The outer body of a C13 connector is what technicians grip, often by feel, when they unplug a server. Dimensions run rearward from the centre of its face, earth up.

Its nose enters an equipment inlet by 17 mm. It is 23 × 15.8 mm, 18 mm long, with 5 mm bevels on the top corners. Slots of 2.5 × 5 mm sit at x ±7, z −2 and x 0, z +2.

It encloses a stiff, closed housing with the contacts, from 1.5 to 24.5 mm: 21 mm wide from z −6.5 to +2.6, with a 7 mm wide tower up to +6.6. The housing's own slots line up with yours. Three cores leave its rear and draw in to a PVC-jacketed cord, 6.5 mm across, that starts at 36 mm on the axis.

Unplugging takes up to 50 N. With the body held, the cord must stand 60 N with under 2 mm of slip. The end may reach back to 67 mm. Pins can be at 70 °C. We make 1,000,000 a year.

PVC moulded over the housing and cord gives a soft grip and bonds to the jacket, with no joint to open. The stiff housing fills most of the nose and keeps it from shrinking, so the nose can be cut to size. Each slot has a funnel, 1 mm deep, that guides a pin in. The mould's side core plugs the slots with blades.

For a pull by feel, the grip narrows from 25 mm at the nose to 15 mm at 40.5 mm, then swells to a 19.5 mm flange. Fingers in the waist have 2.25 mm of edge on each side to pull against. A sunk label panel lies on the top and on the bottom.

The round tail ends at 62 mm. Slots from the sides alternate with windows above and below, so it bends more easily than the grip, and all of them open along the mould's pull. Ahead of the first slot, 15 mm of jacket is bonded all round: 60 / (π × 6.5 × 15) = 0.2 MPa. The slip is to be tested.

The model, in CadQuery:

```python
"""C13 body."""

from math import cos, radians, sin, tan
import cadquery as cq

DRAFT, CORE_DRAFT, SLOT_DRAFT, SHUT_OFF = 1, 0.5, 2, 3
PIN_PITCH = 14
EARTH_OFFSET = 4
POLES = [(-PIN_PITCH / 2, -EARTH_OFFSET / 2), (0, EARTH_OFFSET / 2), (PIN_PITCH / 2, -EARTH_OFFSET / 2)]
NOSE, NOSE_L = (23, 15.8, 3.5, 5), 18
SLOT_W, SLOT_H, FUNNEL_L, FUNNEL_ANGLE = 2.5, 5, 1, 25
JACKET_D = 6.5
CORE_D = 2.1
LAY_R, LAY_ANGLES = 1.4, (210, 90, -30)  # where each pole's core leaves the jacket
BARREL_L, BARE_GAP = 3.2, 0.5
C13_JACKET_Y = 36
C13_BOW = (4, 3.5)
GRIP = [(NOSE_L, 25, NOSE[1], 3), (26, 23.8, 15.4, 3), (34, 20, 14.6, 3), (40.5, 15, 13.4, 3)]
FLANGE = [GRIP[-1], (42.5, 18.5, 14, 3.5), (44.5, 19.5, 14.4, 4), (46.2, 18, 13.8, 4), (47.2, 13.5, 12.8, 4)]
PANEL_Y, PANEL_W, PANEL_L, PANEL_Z, PANEL_SLOPE = 32, 10, 9.5, 6.85, 3
C13_L, C13_TAIL_D = 62, (12.5, 10.5)
C13_SLOT_Y, C13_SLOT_PITCH, C13_SLOT_W, C13_SPINE, WINDOW_W = 55.5, 6.5, 1.4, 2.5, 5
STRIP_T = 0.4
SPINE_Z = 2.8
CHANNEL_END = 15.8
NECK_L = 1.7
CONTACT_BARREL_Y = CHANNEL_END + NECK_L
FACE_T, HOUSING_W, HOUSING_END, ROOF_T, TOWER_W, HOUSING_R = 1.5, 21, 24.5, 1.3, 7, 1.5
POCKET_Y = 5
END_PLAY = 0.2
PLAY = 0.1
CAP_W = 20
CAP_T = 1.2
PLUG_H = 0.8
STOP_TOP = 1.2
HOLLOW_W, HOLLOW_WALL = 1.4, 1.2
SEAL_L = 2.5
CORE_Z, POCKET_TOP, SEAL_Y = SLOT_H / 2, SPINE_Z + STRIP_T + PLAY, HOUSING_END - SEAL_L
RIM_Z = -EARTH_OFFSET / 2 - SLOT_H / 2 - PLUG_H
REAR = cq.Plane((0, HOUSING_END, RIM_Z), (1, 0, 0), (0, -1, -tan(radians(SHUT_OFF))))  # the rear face leans, so that steel can shut on it


def across(y, x=0, z=0):
    """The plane across an end at y; its normal points to the face."""
    return cq.Workplane("XZ", origin=(x, y, z))


def both_sides(half):
    return [*half, *[(-x, y) for x, y in reversed(half)]]


def keyed(y, w, h, r, bevel):
    """The IEC 60320 outline: round corners below, bevels on the earth's side."""
    half = [(w / 2, -h / 2), (w / 2, h / 2 - bevel), (w / 2 - bevel, h / 2)]
    outline = cq.Wire.makePolygon([cq.Vector(x, y, z) for x, z in both_sides(half)], close=True)
    outline = outline.fillet2D(r / 2, [v for v in outline.Vertices() if v.Z > 0])
    return outline.fillet2D(r, [v for v in outline.Vertices() if v.Z < 0])


def grip_section(y, w, h, r):
    """A rounded section whose sides lean in from the parting plane."""
    edge = w / 2 - h / 2 * tan(radians(DRAFT))
    half = [(edge, -h / 2), (w / 2, 0), (edge, h / 2)]
    outline = cq.Wire.makePolygon([cq.Vector(x, y, z) for x, z in both_sides(half)], close=True)
    return outline.fillet2D(r, [v for v in outline.Vertices() if abs(v.Z) > 1])


def tail(start, end, diameters):
    """The cone of a strain relief, with a drafted, rounded end."""
    root, tip = (d / 2 for d in diameters)
    points = [(0, start), (root, start), (tip, end - 0.5), (JACKET_D / 2, end), (0, end)]
    half = cq.Wire.makePolygon([cq.Vector(x, y, 0) for x, y in points], close=True)
    corner = min(half.Vertices(), key=lambda v: (v.X - tip) ** 2 + (v.Y - end) ** 2)
    half = half.fillet2D(0.8, [corner])
    return cq.Workplane("XY").add(half).toPending().revolve(360, (0, 0, 0), (0, 1, 0))


def flared(floor, width, length, depth, angle):
    """A rectangular pocket that widens from its floor."""
    grow = 2 * depth * tan(radians(angle))
    return floor.rect(width, length).workplane(offset=depth).rect(width + grow, length + grow).loft()


def lay(angle):
    return LAY_R * cos(radians(angle)), LAY_R * sin(radians(angle))


def s_bend(start, end):
    """Two like arcs that set a core over sideways."""
    first = cq.Edge.makeTangentArc(start, cq.Vector(0, 1, 0), (start + end).multiply(0.5))
    return [first, cq.Edge.makeTangentArc(first.endPoint(), first.tangentAt(1), end)]


def lead(pole, bare, fan_y, jacket_y, bow):
    """One core's way through an end, bent to its place in the jacket (earth in a bow)."""
    (x, y, z), (lay_x, lay_z) = bare, lay(LAY_ANGLES[pole])
    fan, jacket = cq.Vector(x, fan_y, z), cq.Vector(lay_x, jacket_y, lay_z)
    crest = cq.Vector(bow[0], (fan_y + jacket_y) / 2, bow[1])
    bends = s_bend(fan, jacket) if x else s_bend(fan, crest) + s_bend(crest, jacket)
    return [cq.Edge.makeLine(cq.Vector(x, y, z), fan), *bends]


def c13_lead(pole):
    """Its insulation begins inside the housing."""
    (x, z), crimp_end = POLES[pole], CONTACT_BARREL_Y + BARREL_L
    return lead(pole, (x, crimp_end + BARE_GAP, z + CORE_Z), HOUSING_END, C13_JACKET_Y, C13_BOW)


def swept(edges, d):
    path = cq.Wire.assembleEdges(edges)
    start = edges[0].startPoint().toTuple()
    return cq.Workplane("ZX", origin=start).circle(d / 2).sweep(path, transition="transformed")


def cord_end(leads, jacket_y, length):
    """The stripped end of the cord, as it lies in the mould."""
    jacket = cq.Workplane("ZX", origin=(0, jacket_y, 0)).circle(JACKET_D / 2).extrude(length + 20 - jacket_y)
    return [jacket, *[swept(way, CORE_D) for way in leads]]


def upright(x, width, front, back, top, r=0, taper=CORE_DRAFT):
    """A drafted block that stands on the plane where the cap meets the housing; r rounds its top edges along y."""
    block = (
        cq.Workplane("XY", origin=(x, (front + back) / 2, RIM_Z))
        .rect(width, back - front)
        .extrude(top - RIM_Z, taper=taper)
    )
    if r:
        block = block.faces(">Z").edges("<X or >X").fillet(r)
    return block


def housing_form():
    """A block for line and neutral, with a tower for earth."""
    block, tower = (
        upright(0, width, FACE_T, HOUSING_END, z + POCKET_TOP + ROOF_T, HOUSING_R)
        for width, z in ((HOUSING_W, -EARTH_OFFSET / 2), (TOWER_W, EARTH_OFFSET / 2))
    )
    behind = cq.Workplane(REAR).rect(2 * HOUSING_W, 2 * HOUSING_W).extrude(-5)
    return block.union(tower).cut(behind)


def pin_slots(front):
    return across(front).pushPoints(POLES).rect(SLOT_W, SLOT_H).extrude(front - POCKET_Y - END_PLAY)


def cap_plate():
    return (
        cq.Workplane("XY", origin=(0, (FACE_T + HOUSING_END) / 2, RIM_Z))
        .rect(CAP_W, HOUSING_END - FACE_T)
        .extrude(-CAP_T, taper=DRAFT)
        .faces("<Z")
        .edges("<X or >X")
        .chamfer(CAP_T / 2)
    )


def cap_hollows():
    """They core out the three stops and the earth's tall plug; the PVC keys into them."""
    rows = [(x, CHANNEL_END + END_PLAY, z + STOP_TOP) for x, z in POLES] + [(0, POCKET_Y, (EARTH_OFFSET - SLOT_H) / 2)]
    hollows = cq.Workplane("XY")
    for x, front, top in rows:
        hollow = upright(x, HOLLOW_W, front + HOLLOW_WALL, SEAL_Y + HOLLOW_WALL, top + CAP_T - HOLLOW_WALL)
        hollows = hollows.union(hollow.translate((0, 0, -CAP_T)))
    return hollows


def grip_panel():
    """The sunk panel on top of the grip."""
    depth = 2
    grow = depth * tan(radians(PANEL_SLOPE + SLOT_DRAFT))
    floor, mouth = (
        cq.Sketch().rect(PANEL_W + 2 * g, PANEL_L + 2 * g).vertices().fillet(0.5 + g)
        for g in (0, grow)
    )
    slope = radians(PANEL_SLOPE)
    plane = cq.Plane((0, PANEL_Y, PANEL_Z), (1, 0, 0), (0, sin(slope), cos(slope)))
    return cq.Workplane(plane).placeSketch(floor, mouth.moved(cq.Location(cq.Vector(0, 0, depth)))).loft()


def c13_form():
    """The outside of the C13 body: nose (IEC 60320 C13), waisted grip, flange and slotted tail."""
    form = (
        across(NOSE_L)
        .add(keyed(NOSE_L, *NOSE))
        .toPending()
        .extrude(NOSE_L, taper=CORE_DRAFT)
        .faces("<Y")
        .edges()
        .fillet(0.6)
    )
    for x, z in POLES:
        form = form.cut(flared(across(FUNNEL_L, x, z), SLOT_W, SLOT_H, FUNNEL_L, FUNNEL_ANGLE))
    form = form.cut(pin_slots(FUNNEL_L))
    for rows in (GRIP, FLANGE):
        form = form.union(cq.Workplane(obj=cq.Solid.makeLoft([grip_section(*row) for row in rows])))
    form = form.union(tail(FLANGE[-2][0], C13_L, C13_TAIL_D))

    side_x, side_y = (C13_SPINE + JACKET_D) / 2, C13_SLOT_PITCH / 2
    slots = [(0, 0, WINDOW_W), *[(x, y, JACKET_D) for x in (-side_x, side_x) for y in (-side_y, side_y)]]
    pockets = [grip_panel()]
    for x, y, width in slots:
        floor = cq.Workplane("XY", origin=(x, C13_SLOT_Y + y, 0))
        pockets.append(flared(floor, width, C13_SLOT_W, JACKET_D, SLOT_DRAFT))
    for pocket in pockets:
        form = form.cut(pocket).cut(pocket.mirror("XY"))
    return form


def c13_insert():
    """The closed housing and the cord."""
    housing = housing_form().union(cap_plate()).cut(cap_hollows())
    return [housing, *cord_end([c13_lead(pole) for pole in range(3)], C13_JACKET_Y, C13_L)]


body = c13_form()
for insert in c13_insert():
    body = body.cut(insert)

result = body
```
